When a pool cleaner meets a wall, this free wheel at its hose end rolls along it and turns the cleaner away. It also carries a float and a weight that keep the cleaner upright. Datum: the wheel's axis and middle plane, z toward the hose.

- It turns on a neck of 46 mm, between a plate at z −4 (37 mm radius, with a lug out to 55) and a cap at z 4.2 (29 mm radius).
- The float, 62 mm across and 47 mm long, turns on a snap pin of 3.8 mm with 62.25 mm of grip. The pin lies along a chord 157 mm from the axis. The float must touch the wall too.
- The weight hangs opposite, 130 mm from the axis. Its fork has a 4.4 mm gap, and a 5.25 × 4.2 mm window in each cheek, tilted 38° to the wheel's plane, the outer end of its long side toward the hose.
- The float lifts 0.8 N, the weight pulls 0.2 N.
- Light, tough in knocks; sun and chlorine.
- 30,000 a year.

Knocks against walls call for a material that bends and returns, and a light one: polypropylene. Plain polypropylene turns brittle in the sun, so the grade must be one stabilised against sunlight and chlorine. The mould parts in the wheel's own plane, so rim and spokes are oval, widest at the parting.

The rim runs at 155 mm radius with a section of 4.5 × 7 mm. It is open for the float, and ends in two eyes with 4 mm holes, 48 mm apart. The float's pin ties these ends together. Three spokes and three inward arcs carry the rim.

The spokes deepen from 5 mm at the rim to 10 mm near the hub, where bending is greatest. The extra depth is nearly all on the hose side and begins outside the cap's 29 mm radius. On the other side they stay within 3.3 mm, clear of the plate.

The hub is 7.4 mm high at the neck, with 0.25 mm of play a side. Its outer ring rises to z 4.5, outside the cap. On the spoke opposite the float, a catch stands about 1 mm proud each side for the fork's windows.

The slim rim is soft along the axis, which is the cost of low weight.

The model, in FreeCAD:

```python
"""Deflector wheel. The spoke at +x carries the weight; opposite it the rim is open for the float."""

import math
import FreeCAD as App
import Part
from FreeCAD import Vector

PLAY = 0.25  # a side, in the plain bearings
WALL = 3
JOURNAL_R = 23
RIM_R, RIM_OVAL = 155, (4.5, 7)  # width and height of the section
BOW_R, BOW_SPAN, BOW_OVAL = 79, 49, (4.3, 5.8)
SPOKES, TIE_OVAL = 3, (4, 5)
SPOKE_ROWS = ((25, 4.4, 3, 3.4), (30, 4.4, 3, 3.5), (39, 4.4, 3, 7), (79, 4.2, 3.3, 3.7), (RIM_R, 4, 2.5, 2.5))
ROOT_R, ROOT_W = 67, 26  # the gussets at the hub
SPRUE_AT, SPRUE_Z = 39, 7.2
TIE_R, TIE_END = 101, (107, 39)
HUB_R, HUB_H, WEB_T, GUSSET_R = 40, 7.4, 2.6, 11
FLOAT_AT = 157
FLOAT_HALF = 23.5
AXLE_D = 4
EYE_D, EYE_L = 9, 7
WEIGHT_AT = 130
WEIGHT_LEAN = 38
CATCH_L, CATCH_PROUD = 5, 0.8  # the catch on the spoke
FORK_GAP = 4.4
CATCH_H = CATCH_L * math.tan(math.radians(WEIGHT_LEAN))  # its diagonal lies in the wheel's parting
EYE_Y = FLOAT_HALF + 0.5
ORIGIN, X, Y, Z = Vector(0, 0, 0), Vector(1, 0, 0), Vector(0, 1, 0), Vector(0, 0, 1)


def polar(radius, degrees):
    angle = math.radians(degrees)
    return Vector(radius * math.cos(angle), radius * math.sin(angle), 0)


def outline(*points):
    """A face through the points, in the order given."""
    return Part.Face(Part.makePolygon([*points, points[0]]))


def turned(*points):
    """A solid of revolution about z through (radius, z) points."""
    return outline(*[Vector(r, 0, z) for r, z in points]).revolve(ORIGIN, Z, 360)


def rod(start, middle, end, oval):
    """A rod of oval section along an arc in the wheel's plane."""
    path = Part.Arc(start, middle, end).toShape()
    center, radius = path.Curve.Center, path.Curve.Radius
    across = (start - center).normalize()
    section = Part.Ellipse(start - Z * (oval[1] / 2), start + across * (oval[0] / 2), start)
    axis = (middle - start).cross(end - middle)
    face = Part.Face(Part.Wire(section.toShape()))
    return face.revolve(center, axis, math.degrees(path.Length / radius))


def spoke():
    """Along +x; widest in the wheel's plane, where the mould parts."""
    sections = []
    for radius, width, below, above in SPOKE_ROWS:
        poles = [
            Vector(radius, -width / 2, 0),
            Vector(radius, -width / 2, -below * 4 / 3),
            Vector(radius, width / 2, -below * 4 / 3),
            Vector(radius, width / 2, above * 4 / 3),
            Vector(radius, -width / 2, above * 4 / 3),
            Vector(radius, -width / 2, 0),
        ]
        curve = Part.BSplineCurve()
        curve.buildFromPolesMultsKnots(poles, (4, 2, 4), (0.0, below / (below + above), 1.0), False, 3)
        sections.append(Part.Wire(curve.toShape()))
    return Part.makeLoft(sections, True, True)


def crosswise(radius, x, y):
    """A cylinder as long as an eye, along y and centred on (x, y)."""
    cylinder = Part.makeCylinder(radius, EYE_L, Vector(0, 0, -EYE_L / 2))
    return cylinder.rotated(ORIGIN, X, 90).translated(Vector(x, y, 0))


gap = math.degrees(math.asin((EYE_Y + 3) / RIM_R))
turns = [k * 360 / SPOKES for k in range(SPOKES)]

wheel = rod(polar(RIM_R, gap - 180), polar(RIM_R, 0), polar(RIM_R, 180 - gap), RIM_OVAL)
parts = []
for turn in turns:
    parts.append(rod(polar(RIM_R, turn - BOW_SPAN), polar(BOW_R, turn), polar(RIM_R, turn + BOW_SPAN), BOW_OVAL))
    parts.append(spoke().rotated(ORIGIN, Z, turn))
parts.append(rod(Vector(-TIE_END[0], -TIE_END[1], 0), Vector(-TIE_R, 0, 0), Vector(-TIE_END[0], TIE_END[1], 0), TIE_OVAL))

# gussets at the rim, under the float and at the hub
low = -WEB_T / 2
rim_gusset = Part.makeCylinder(GUSSET_R, WEB_T, Vector(RIM_R - 1, 0, low)).common(
    Part.makeCylinder(RIM_R, WEB_T, Vector(0, 0, low)))
for turn in turns:
    parts.append(rim_gusset.rotated(ORIGIN, Z, turn))
for side in (1, -1):
    outer = Vector(-TIE_END[0] - 17, side * (TIE_END[1] - 4.5), low)
    middle = Vector(-TIE_END[0] - 8, side * (TIE_END[1] - 11), low)
    inner = Vector(-TIE_END[0] + 2.7, side * (TIE_END[1] - 11), low)
    corner = Vector(-TIE_END[0], side * TIE_END[1], low)
    wire = Part.Wire([
        Part.Arc(outer, middle, inner).toShape(),
        Part.LineSegment(inner, corner).toShape(),
        Part.LineSegment(corner, outer).toShape(),
    ])
    parts.append(Part.Face(wire).extrude(Vector(0, 0, WEB_T)))
hub_gusset = outline(
    Vector(HUB_R - 4, -ROOT_W / 2, low), Vector(ROOT_R, -1, low),
    Vector(ROOT_R, 1, low), Vector(HUB_R - 4, ROOT_W / 2, low),
).extrude(Vector(0, 0, WEB_T))
for turn in turns:
    parts.append(hub_gusset.rotated(ORIGIN, Z, turn))

half = [(JOURNAL_R + PLAY, 0), (JOURNAL_R + PLAY + 0.1, HUB_H / 2), (JOURNAL_R + WALL + 0.3, HUB_H / 2), (JOURNAL_R + WALL + 0.5, WEB_T / 2 + 0.1),
        (HUB_R - WALL, WEB_T / 2 + 0.1), (HUB_R - WALL + 0.2, HUB_H / 2 - 0.6), (HUB_R - 0.2, HUB_H / 2 - 0.6), (HUB_R, 0)]
parts.append(turned(*half, *[(r, -z) for r, z in half[-2:0:-1]]))
parts.append(turned((HUB_R - WALL + 0.2, 2), (HUB_R - 0.2, 2), (HUB_R - 0.3, EYE_D / 2), (HUB_R - WALL + 0.3, EYE_D / 2)))

# a flat for the sprue
parts.append(Part.makeCone(2.1, 1.8, SPRUE_Z, Vector(SPRUE_AT, 0, 0)))

catch_w = FORK_GAP + 2 * CATCH_PROUD
catch = Part.makeBox(CATCH_L, catch_w, CATCH_H, Vector(-CATCH_L / 2, -catch_w / 2, -CATCH_H / 2))
parts.append(catch.rotated(ORIGIN, Y, -WEIGHT_LEAN).translated(Vector(WEIGHT_AT, 0, 0)))

# the axle's eyes, each on a root that takes in the end of the rim
eyes = [side * (EYE_Y + EYE_L / 2) for side in (1, -1)]
for y in eyes:
    parts.append(crosswise(EYE_D / 2, -FLOAT_AT, y))
    parts.append(crosswise(EYE_D / 2 - 0.7, -FLOAT_AT + EYE_D / 2 - 1, y))

for part in parts:
    wheel = wheel.fuse(part).removeSplitter()
for y in eyes:
    wheel = wheel.cut(crosswise(AXLE_D / 2, -FLOAT_AT, y))

result = wheel.removeSplitter()
Part.show(result)
```
